This is the fixed foot of a welding arm that turns about a vertical axis. Datum: that axis, at the underside.

- Underneath: four M16 bolts on a 300 mm square.
- At 224 mm height: a reducer's fixed face with a 176 mm pilot. Nine M12 screws on a 140 mm circle enter it from below.
- The reducer's turning case, 248 mm across, begins at 231 mm.
- A cable pipe passes up the axis: 62 mm pilot, and a 96 mm flange that seats upward at 190 mm with four M5 on an 82 mm circle.
- A vertical connector panel, 182 × 150 mm, lies 185 mm behind the axis, centred 84 mm up, with M5 on 166 × 130 mm.
- A 30 mm stop block sits 34 mm deep at radius 146 mm, 62° anticlockwise from the panel seen from above, its seat at 228 mm.
- An M4 earth screw enters the ceiling from below, at 190 mm height and radius 70 mm, 30° anticlockwise from the panel. A zero mark lies opposite the panel at 232 mm, just outside the reducer's case.
- Loads: 3,800 N m tipping, 2,400 N m twist. A runaway arm strikes the stop block sideways with 1,200 J, through a steel pin that bends at about 30 kN, up to 24 mm above the seat.
- 3,000 a year.

The part has to lead a tipping moment from a 140 mm screw circle out to a 300 mm bolt square, and leave its inside free for cables and spanners. A hollow cone does both. It widens from 296 mm at the top to a 343 mm square foot, with four flats that run out toward the top.

Grey iron suits this: mass does no harm here, and the shape comes from one core that opens downward. The cone's wall is 11 mm. Under the reducer the roof is 34 mm thick, from 190 to 224 mm, because the nine screws clamp through it. Tipping adds 2 × 3,800 / (9 × 0.07) = 12 kN to the worst of them, well under an M12's preload.

A box grows from the back to carry the panel, and a rib runs down under the stop block. Every fit is reached from above, below or behind, so three milling directions finish the casting.

A blow on the stop twists the foot with 30 × 0.146 = 4.4 kN m. The four M16 hold that by friction: 4 × 100 kN × 0.15 × 0.21 m = 13 kN m. The block presses the mouth of its bore with 30,000 / (30 × 34) + 6 × 30,000 × 41 / (30 × 34²) = 240 MPa. Grey iron bears that in compression, but the 10 mm wall between the bore and the groove under the reducer's case is also pulled, and is not yet proved: run a loaded arm into the stop on one of the first castings before the series starts.

CAD program (FreeCAD, mm):

```python
"""Base."""

import math

import FreeCAD as App
import Part
from FreeCAD import Vector

BASE_HEADING = -90  # the base's front faces -y, its connector panel +y
STOCK = 3
DRAFT = 1.5
LEAD_IN = 0.5
CORD, GROOVE_WIDTH, GROOVE_DEPTH = 2, 3, 1.55  # face O-rings
MARK_DEPTH, MARK_TIP = 0.7, 0.1  # zero marks
PITCH = {4: 0.7, 5: 0.8}
CLEARANCE = {12: 13.5, 16: 18}
DRILL_POINT = 140
TAP_RUN_OUT = 2.5
SIDES = {"+Z": 0, "-Z": 180, "+Y": -90}  # turn about x that brings +z to each side
ORIGIN = (0, 0, 0)


def polar(radius, angle):
    return radius * math.cos(math.radians(angle)), radius * math.sin(math.radians(angle))


def spun(profile, up="+Z", at=ORIGIN, seam=0):
    """A solid of revolution from (diameter, height) points, with its seam at an angle."""
    half = [Vector(d / 2, 0, z) for d, z in profile]
    solid = Part.Face(Part.makePolygon(half + half[:1])).revolve(Vector(0, 0, 0), Vector(0, 0, 1), 360)
    turn = App.Rotation(Vector(1, 0, 0), SIDES[up]) * App.Rotation(Vector(0, 0, 1), seam)
    solid.Placement = App.Placement(Vector(*at), turn)
    return solid


def outline(x0, x1, y0, y1, r, z, inset=0):
    """A rectangle with round corners, set in by so much."""
    corners = [(x1 - r, y0 + r, -90), (x1 - r, y1 - r, 0), (x0 + r, y1 - r, 90), (x0 + r, y0 + r, 180)]
    arcs = []
    for x, y, first in corners:
        arcs.append([Vector(x, y, z) + Vector(*polar(r - inset, first + a), 0) for a in (0, 45, 90)])
    edges = []
    for arc, after in zip(arcs, arcs[1:] + arcs[:1]):
        edges.append(Part.Arc(*arc).toShape())
        edges.append(Part.LineSegment(arc[2], after[0]).toShape())
    return Part.Wire(edges)


def drafted(x0, x1, y0, y1, r, low, high, edge=0):
    """A prism with draft up from its low end, and a radius on its top."""
    inset = (high - low) * math.tan(math.radians(DRAFT))
    solid = Part.makeLoft([outline(x0, x1, y0, y1, r, low), outline(x0, x1, y0, y1, r, high, inset)], True, True)
    if edge:
        ends = [e for e in solid.Edges if abs(e.CenterOfMass.z - high) < 0.01]
        solid = solid.makeFillet(edge, ends)
    return solid


def faced(up, points, d, stock):
    """A round face; the points lie on the finished level."""
    return [spun([(0, 0), (d, 0), (d, stock + 1), (0, stock + 1)], up, p) for p in points]


def bored(up, points, d, depth, fit=False):
    """A flat-bottomed bore; a fit has a lead-in."""
    mouth = [(d, -LEAD_IN), (d + 2 * LEAD_IN, 0), (d + 2 * LEAD_IN, 1)] if fit else [(d, 1)]
    return [spun([(0, -depth), (d, -depth), *mouth, (0, 1)], up, p) for p in points]


def grooved(up, at, bore):
    """The groove of a face O-ring."""
    inner, outer = bore + CORD - GROOVE_WIDTH, bore + CORD + GROOVE_WIDTH
    return [spun([(inner, -GROOVE_DEPTH), (outer, -GROOVE_DEPTH), (outer, 1), (inner, 1)], up, at)]


def recessed(up, at, bore):
    """The step at a bore's mouth for an O-ring that lies round a pilot."""
    return bored(up, [at], bore + 2 * CORD + 1, GROOVE_DEPTH)


def drill_tip(d):
    return d / 2 * math.tan(math.radians(90 - DRILL_POINT / 2))


def drilled(up, points, d, depth):
    return [spun([(0, -depth - drill_tip(d)), (d, -depth), (d, 1), (0, 1)], up, p) for p in points]


def tapped(up, points, d, depth):
    core, deep = d - PITCH[d], depth + TAP_RUN_OUT * PITCH[d]
    profile = [(0, -deep - drill_tip(core)), (core, -deep), (core, -depth), (d, -depth), (d, 1), (0, 1)]
    return [spun(profile, up, p) for p in points]


def zero_mark(y0, y1, z):
    """One of the two radial lines that meet when an axis stands at zero."""
    flat = MARK_TIP / 2
    vee = [(-MARK_DEPTH - 1, 1), (-flat, flat - MARK_DEPTH), (flat, flat - MARK_DEPTH), (MARK_DEPTH + 1, 1)]
    points = [Vector(x, y0, z + h) for x, h in vee]
    return [Part.Face(Part.makePolygon(points + points[:1])).extrude(Vector(0, y1 - y0, 0))]


STOP_R = 150
PILLARS = (60, 180, 300)
CARRIER_D = 176
CARRIER_BOLTS = ((70, -22), (70, 0), (70, 22))

BOLT_SQUARE = 300
FOOT, FOOT_T, BASE_HEIGHT, BASE_WALL = 343, 15, 228, 11
BASE_LOW_D, BASE_TOP_D = 372, 296
BASE_CEILING, J1_FACE, GROOVE_FLOOR = 190, 224, 209
PANEL_FACE, PANEL_LEVEL, BOX_ROOF = 185, 84, 168
PANEL_SCREWS = [(x, PANEL_FACE, PANEL_LEVEL + z) for z in (-65, 65) for x in (-83, 83)]
BASE_EARTH = (*polar(70, 120), BASE_CEILING)
J1_PIN_BEARING = 62  # degrees from the arm's front to its stop pin; with the arm at zero, the block stands half a turn from that pin, on the -x side of the base
STOP_ANGLE = BASE_HEADING + J1_PIN_BEARING + 180
STOP_BLOCK = (*polar(STOP_R - 4, STOP_ANGLE), BASE_HEIGHT)
BLOCK_D = 30
BLOCK_SHANK = 34
ZERO_BOSS = (0, -137.5, BASE_HEIGHT + 4)
CARRIER_RING = 70  # bore of the O-ring under the carrier
BASE_BOLTS = [(x, y) for y in (-BOLT_SQUARE / 2, BOLT_SQUARE / 2) for x in (-BOLT_SQUARE / 2, BOLT_SQUARE / 2)]
PIPE_D = 60
PIPE_CORE = 54
PIPE_SCREWS = [(*polar(41, a), BASE_CEILING) for a in (240, 300, 60, 120)]
CARRIER_HOLES = [(*polar(r, pillar + a), J1_FACE) for pillar in PILLARS for r, a in CARRIER_BOLTS]
THROUGH = J1_FACE - BASE_CEILING + STOCK + 1
BASE_CUTS = [
    faced("+Z", [(0, 0, BASE_HEIGHT)], 200, STOCK),  # reducer boss
    bored("+Z", [(0, 0, BASE_HEIGHT)], CARRIER_D, BASE_HEIGHT - J1_FACE, fit=True),  # carrier pilot
    bored("+Z", [(0, 0, J1_FACE)], PIPE_D + 2, THROUGH, fit=True),  # pipe pilot
    drilled("+Z", CARRIER_HOLES, CLEARANCE[12], THROUGH),  # carrier screws
    grooved("+Z", (0, 0, J1_FACE), CARRIER_RING),  # carrier O-ring
    faced("+Z", [(x, y, FOOT_T - 1.5) for x, y in BASE_BOLTS], 32, 1.5),  # bolt seats
    faced("+Z", [STOP_BLOCK], 38, 2),  # stop block seat
    bored("+Z", [STOP_BLOCK], BLOCK_D, BLOCK_SHANK, fit=True),  # stop block
    faced("+Z", [ZERO_BOSS], 24, 2),  # zero boss
    zero_mark(-148, -127, ZERO_BOSS[2]),  # J1 zero mark
    [Part.makeBox(FOOT + 30, FOOT + 50, STOCK + 1, Vector(-(FOOT + 30) / 2, 10 - (FOOT + 50) / 2, -STOCK - 1))],  # foot
    drilled("-Z", [(x, y, 0) for x, y in BASE_BOLTS], CLEARANCE[16], FOOT_T + 1),  # base bolts
    faced("-Z", [(0, 0, BASE_CEILING)], 170, STOCK),  # ceiling
    recessed("-Z", (0, 0, BASE_CEILING), PIPE_D + 2),  # pipe O-ring
    tapped("-Z", PIPE_SCREWS, 5, 13),  # pipe screws
    tapped("-Z", [BASE_EARTH], 4, 10),  # earth screw
    [Part.makeBox(230, 7, 200, Vector(-115, PANEL_FACE, PANEL_LEVEL - 100))],  # panel face
    tapped("+Y", PANEL_SCREWS, 5, 12),  # panel screws
]


def bell(inset, low, high, seam):
    """The base's cone with four flats that run out toward its top."""
    def across(z):
        return BASE_LOW_D + (BASE_TOP_D - BASE_LOW_D) * z / BASE_HEIGHT - 2 * inset

    def square(z):
        h = (FOOT - 2 + (BASE_TOP_D + 4 - FOOT) * z / BASE_HEIGHT - 2 * inset) / 2
        return Part.makePolygon([Vector(x, y, z) for x, y in ((-h, -h), (h, -h), (h, h), (-h, h), (-h, -h))])

    cone = spun([(0, low), (across(low), low), (across(high), high), (0, high)], seam=seam)
    cone = cone.makeFillet(8, [e for e in cone.Edges if abs(e.CenterOfMass.z - high) < 0.01])
    return cone.common(Part.makeLoft([square(low), square(high + 1)], True, True))


def base_skin():
    skin = drafted(-FOOT / 2, FOOT / 2, -FOOT / 2, FOOT / 2, 12, -STOCK, FOOT_T)
    skin = skin.fuse(bell(0, 2, BASE_HEIGHT, STOP_ANGLE - 2))  # its seam runs under the rib
    skin = skin.fuse(drafted(-102, 102, 100, PANEL_FACE + 5.8, 8, -STOCK, BOX_ROOF, edge=3))  # connector box
    rib = [(0, 2 - BASE_HEIGHT), (68, 2 - BASE_HEIGHT), (57, -5), (48, -0.5), (36, -0.5), (34, 2), (0, 2)]
    skin = skin.fuse(spun(rib, at=STOP_BLOCK, seam=STOP_ANGLE + 180))  # rib under the stop block
    skin = skin.cut(spun([(188, BASE_HEIGHT + 1), (194, GROOVE_FLOOR), (238, GROOVE_FLOOR), (242, BASE_HEIGHT + 1)]))
    skin = skin.fuse(spun([(0, BASE_HEIGHT - 1), (187, BASE_HEIGHT - 1), (186, BASE_HEIGHT + STOCK), (0, BASE_HEIGHT + STOCK)]))
    skin = skin.fuse(spun([(0, -8), (20, -8), (18, 2), (0, 2)], at=ZERO_BOSS))
    return skin.removeSplitter()


def base_cores():
    window = drafted(-76, 76, 150, PANEL_FACE + 30, 8, -STOCK, PANEL_LEVEL + 60, edge=3)  # panel window
    sill = Part.makeBox(160, 60, PANEL_LEVEL - 50, Vector(-80, 140, -10))
    return [
        window.cut(sill),
        bell(BASE_WALL, -STOCK - 1, BASE_CEILING - STOCK, 5),
        drafted(-78, 78, 90, PANEL_FACE - 9, 8, -STOCK - 1, 148),
        spun([(0, 180), (PIPE_CORE + 3, 180), (PIPE_CORE - 1, BASE_HEIGHT + 30), (0, BASE_HEIGHT + 30)]),
    ]


base = base_skin()
for core in base_cores():
    base = base.cut(core)
base = base.removeSplitter()
for tools in BASE_CUTS:
    for tool in tools:
        base = base.cut(tool)

result = base.removeSplitter()
Part.show(result)
```
